Under each front motor of a spraying drone sits a controller board, cast in silicone, which needs a cover that also carries a lamp and a radio antenna. Take the crossing of the motor's axis and the arm's axis as datum, with x outward along the arm. The motor mount above ends at a round rim of 67 mm radius, 21 mm up, with M3 threaded holes in it at y = ±52. A 35 mm arm tube enters from the inner side under a 64 mm wide neck whose foot is 6 mm up, and ends 42 mm from the motor's axis; a 3.2 mm cable enters below the tube, about 24 mm below the datum. The lamp's lens has a plug of 17.8 × 26.8 mm; it faces outward and 26 degrees down, about 40 mm out and 26 mm below the datum. The antenna hangs down along the motor's axis by an M6 stud 7 mm long. Expect rain, washing and rotor wash. 40,000 a year.

The cover carries little load but meets five neighbours, so I mould it in one piece of PC-ABS with a 1.8 mm wall.

It is a bowl: 134 mm across at the shoulder to match the rim, then narrowing to an oval foot of 76 × 56 mm, 45 mm below the datum; the lamp's flat cuts 7 mm off the foot's outer end. The taper releases it from the mould. Two wells run up from below to the M3 holes, so the screws sink in and the cover comes off without touching the motor.

The inner side is notched for the tube and the neck with 0.3 mm to spare, and a 4 mm slot runs on down for the cable. The wall behind the lens is flat and tilted 26 degrees. Its window faces sideways, so the mould needs a slide there.

A 6.5 mm hole in the middle of the foot takes the antenna's stud, and 1.8 mm of wall leaves thread for a thin nut. Two 4 mm holes beside it let water out. The slot and the gaps do let some in: the controller's silicone keeps it off that board, and the lamp's board inside needs a protective lacquer too.

CAD program (build123d, mm):

```python
"""Antenna pod shell."""

import math
from build123d import *

DRAFT = 1.0
TUBE_D = 35
POD_R = 67
POD_SEAM = 21
POD_BOTTOM = -45
POD_FOOT = (38, 28)
POD_SHOULDER, POD_WAIST = (15, 28), (59, 10)  # the shoulder stands out between these heights, on this cover up to its rim at 21 and above that on the motor mount; radius and height of the waist under it
SHELL_WALL = 1.8
SADDLE_FOOT = 6
SADDLE_W = 64
SHELL_SCREWS = [(0, -52), (0, 52)]
DRAIN_D = 4
VALVE_LEAD_D = 3.2
LAMP_FACE = Plane((40, 0, -26.5), x_dir=(0, 1, 0), z_dir=(math.cos(math.radians(26)), 0, -math.sin(math.radians(26))))
LAMP_WINDOW = (18, 27)


def slope(degrees):
    return math.tan(math.radians(degrees))


def level(z):
    return Plane.XY.offset(z)


def shape(points, plane=Plane.XY):
    """A face through (u, v) or (u, v, corner radius)."""
    face = Face(Wire.make_polygon([(p[0], p[1], 0) for p in points]))
    for u, v, radius in (p for p in points if len(p) > 2 and p[2]):
        face = face.fillet_2d(abs(radius), [face.vertices().sort_by_distance((u, v, 0))[0]])
    return plane * face


def both_sides(half):
    """An outline from its right half, listed upward."""
    return half + [(-p[0], *p[1:]) for p in reversed(half)]


def oblong(w, h, radius=0, at=(0, 0)):
    return [(at[0] + i * w / 2, at[1] + j * h / 2, radius) for i, j in ((1, -1), (1, 1), (-1, 1), (-1, -1))]


def post(d, start, end, draft=0.0, on=Plane.XY):
    """A round post along the plane's normal, d across at start, narrowing toward end."""
    base = Plane(on.origin + on.z_dir * start, x_dir=on.x_dir, z_dir=on.z_dir * (1 if end > start else -1))
    height = abs(end - start)
    return Solid.make_cone(d / 2, d / 2 - height * slope(draft), height, base) if draft else Solid.make_cylinder(d / 2, height, base)


def section(points):
    """(radius, z) to revolve about z."""
    return shape(points, Plane.XZ)


CUT = Mode.SUBTRACT


def shell_skin(wall=0.0):
    """A round shoulder, and under it a bowl that narrows to an oval foot."""
    above, (waist, waist_z) = 1 if wall else 0, POD_WAIST
    with BuildPart() as skin:
        with BuildSketch(level(POD_BOTTOM + wall)):
            Ellipse(POD_FOOT[0] - 0.7 * wall, POD_FOOT[1] - 0.58 * wall, rotation=180)
        with BuildSketch(level(waist_z + 3)):
            Ellipse(waist - 1.07 * wall, waist - 1 - 1.13 * wall, rotation=180)
        loft(ruled=True)
        fillet(skin.edges().group_by(Axis.Z)[0], 5 - wall)
        split(bisect_by=LAMP_FACE.offset(-wall), keep=Keep.BOTTOM)
        shoulder = [(0, waist_z + wall), (waist - 0.3 * wall, waist_z + wall), (POD_R - 1 - 0.9 * wall, POD_SHOULDER[0] + 0.6 * wall, 2.6 - wall), (POD_R - wall + above / 6, POD_SEAM + above), (0, POD_SEAM + above)]
        revolve(section(shoulder).rotate(Axis.Z, 180), Axis.Z)
        with Locations(*SHELL_SCREWS):  # screw wells
            add(post(8.4 + 2 * wall, -25, POD_SEAM - SHELL_WALL + wall, DRAFT), mode=CUT)
    return skin.part


def lamp_window():
    return Solid.extrude(Pos(-3, 0) * shape(oblong(LAMP_WINDOW[0], LAMP_WINDOW[1] + 0.8, 7, (0, 0.4)), LAMP_FACE), (90, 0, 0))


antenna = True

with BuildPart() as shell:
    add(shell_skin())
    add(shell_skin(SHELL_WALL), mode=CUT)
    with Locations(*SHELL_SCREWS):
        add(post(3.4, 15, 25), mode=CUT)
    with BuildSketch(Plane.YZ.offset(-70)):  # notch for the arm's tube, the mount's neck and the 3.2 mm cable
        Circle(TUBE_D / 2 + 0.3)
        Polygon((TUBE_D / 2 + 0.3, 0), (TUBE_D / 2 + 1.3, 25), (-TUBE_D / 2 - 1.3, 25), (-TUBE_D / 2 - 0.3, 0), align=None)
        add(shape(both_sides([(SADDLE_W / 2 + 0.3, SADDLE_FOOT - 0.3), (SADDLE_W / 2 + 0.8, 25)])))
        add(shape(both_sides([(VALVE_LEAD_D / 2 + 0.4, -28, 1.8), (VALVE_LEAD_D / 2 + 1, 0)])))
    extrude(amount=35, mode=CUT)
    add(lamp_window(), mode=CUT)
    with PolarLocations(POD_FOOT[0] - 10, 2):
        add(post(DRAIN_D, POD_BOTTOM, POD_BOTTOM + 3), mode=CUT)
    if antenna:
        add(post(6.5, POD_BOTTOM, POD_BOTTOM + 3), mode=CUT)

result = shell.part
```
